- Joins a steered wheel's fork to its slewing ring.
- Datum: steering axis and the ring's lower face.
- Ring: bore 323, outside 440, ten M12 threads from below on a 382 circle. It has to be centred.
- Underneath stands a 40 thick cheek, 330 wide, its near face 100 from the axis. Two 20 thick ties, 155 either side of the axis, run back 230 from that face.
- A 60 × 30 stop lug stands on top, 85 from the axis, opposite the cheek; it takes 40 kN sideways.
- Two 12 mm limit switches look down on a 241 radius, their faces 2 above the datum face, and must see one end of the turn each. They stand 123° either way from where the cheek lies when the wheel runs straight ahead; the fork steers 110° either way and meets its hard stops at 115°.
- An 18 mm motor cable climbs from beyond the cheek to the axis.
- The cheek brings in 7.3 kN m of bending (45 kN wheel load, 4.5 kN side push).
- Wet floors. 48 a year.

The bending at the cheek settles the build. At 100 mm from the axis a 22 mm disc of 220 radius is 392 wide, or 348 beside the cable slot. Alone it would see 7.3 kN m / 28,100 mm³ = 260 MPa, too close to yield, so it relies on the ties welded under it.

A spigot of 323 mm, 3 high, centres the ring. It is milled with the seat after the fork is welded, because welding would pull both out of true. The blank is laser-cut from S355 plate, thick enough to leave the spigot standing.

A tongue out to 256 mm radius, 10° either way, passes under the switches; the rest of the disc stops at 220 and stays clear of them. The slot is 44 mm wide and runs from the axis out past the cheek for the cable. Four 9 mm holes drain the top.

The part in CadQuery (millimetres):

```python
"""Fork top.

z = 0 is the disc's underside, so the ring's lower face lies at z = 22. The z axis is the steering axis, and x points toward the cheek.
"""

import math
import cadquery as cq

RING_OUTER_PCD = 382
RING_SCREWS = 10
RING_PILOT = 323
RING_SPIGOT = 3
TONGUE_R, TONGUE_HALF = 256, 10  # on the fork, for the limit switches
FORK_TOP_R, FORK_TOP_T, DRAIN_PCD, DRAIN_D = 220, 22, 200, 9
CABLE_SLOT = 44
FORK_T = 40
FORK_X = 100
FORK_OUT = FORK_X + FORK_T
CLEARANCE = {3: 3.4, 4: 4.5, 5: 5.5, 6: 6.6, 8: 9, 10: 11, 12: 13.5, 14: 15.5, 16: 17.5, 20: 22, 24: 26}


def polar(radius, angle):
    return radius * math.cos(math.radians(angle)), radius * math.sin(math.radians(angle))


def circle_of(diameter, count, start=0):
    return [polar(diameter / 2, start + 360 * k / count) for k in range(count)]


RING_OUTER_POINTS = circle_of(RING_OUTER_PCD, RING_SCREWS)


def make_fork_top():
    tongue = (
        cq.Workplane("XY")
        .lineTo(*polar(TONGUE_R, -TONGUE_HALF))
        .threePointArc((TONGUE_R, 0), polar(TONGUE_R, TONGUE_HALF))
        .close()
        .extrude(FORK_TOP_T)
    )
    spigot = cq.Workplane("XY").circle(RING_PILOT / 2).extrude(FORK_TOP_T + RING_SPIGOT)
    slot_x = FORK_OUT / 2 - 5
    return (
        cq.Workplane("XY")
        .circle(FORK_TOP_R)
        .extrude(FORK_TOP_T)
        .union(tongue)
        .union(spigot)
        .pushPoints(RING_OUTER_POINTS)
        .circle(CLEARANCE[12] / 2)
        .cutThruAll()
        .pushPoints([(slot_x, 0)])
        .slot2D(2 * slot_x + CABLE_SLOT, CABLE_SLOT)
        .cutThruAll()
        .pushPoints(circle_of(DRAIN_PCD, 4, 45))
        .circle(DRAIN_D / 2)
        .cutThruAll()
    )


result = make_fork_top()
```
